- Connects a hose to the floor of a robot's dirty-water tank, so that a dock can drain it by gravity.
- Datum: the outside of the tank's floor.
- Tank: HDPE, 5 mm thick, with an 18 mm hole. It must never leak here, and nobody will take the joint apart.
- The tank stands on a tray with a 34 mm hole around the outlet.
- Hose: 12 mm bore, pushed on from below and held by a clamp 7 mm wide, centred 16 below the datum.
- Little may stay in the tank above the outlet.
- Dirty water with hair and grit, at less than 0.1 bar. While the robot works, a fan holds the tank at 15 kPa below the air outside.
- 1,000 a year.

A joint that never comes apart is best welded, and HDPE welds reliably only to itself, so the nipple is HDPE too. It is turned from rod, as 1,000 a year don't need a mould.

A plug of 17.8 mm centres it in the hole. The plug is 4 mm long in a 5 mm floor, so it ends below the inner surface and holds no water back. A flange 28 mm across and 3 thick lies against the tank and is spin-welded there. It covers a ring 5 mm wide round the hole and still passes through the tray.

The tail is 13 mm outside, which stretches the 12 mm hose, and runs to 27 mm below the tank, well past the clamp. Its last 5 mm taper to 12, so the hose starts easily. The bore is 10 mm, leaving a 1.5 mm wall under the clamp and a wide way for grit.

CAD program (FreeCAD, mm):

```python
"""Drain nipple. z = 0 is the outside of the tank's floor, and +z points down, along the hose."""

import FreeCAD as App
import Part
from FreeCAD import Vector

TANK_WALLS = (4, 5)  # walls of the robot's clean-water tank and of this dirty-water tank, which is thicker to bear 15 kPa; the plug is as long as the first
DRAIN_BARB = 13
NIPPLE_WALL = 1.5


def turned(points):
    """The half section of a round piece through (diameter, z)."""
    corners = [Vector(diameter / 2, 0, z) for diameter, z in points]
    return Part.Face(Part.makePolygon(corners + corners[:1]))


def solid_profile(profile, bore=0):
    return turned([(bore, profile[0][1]), *profile, (bore, profile[-1][1])])


def nipple_profile(d):
    return [(d - 1, 27), (d, 22), (d, 3), (d + 15, 3), (d + 15, 0), (d + 4.8, 0), (d + 4.8, -TANK_WALLS[0])]


d = DRAIN_BARB

tail = solid_profile(nipple_profile(d), d - 2 * NIPPLE_WALL).revolve(Vector(0, 0, 0), Vector(0, 0, 1), 360)

result = tail
Part.show(result)
```
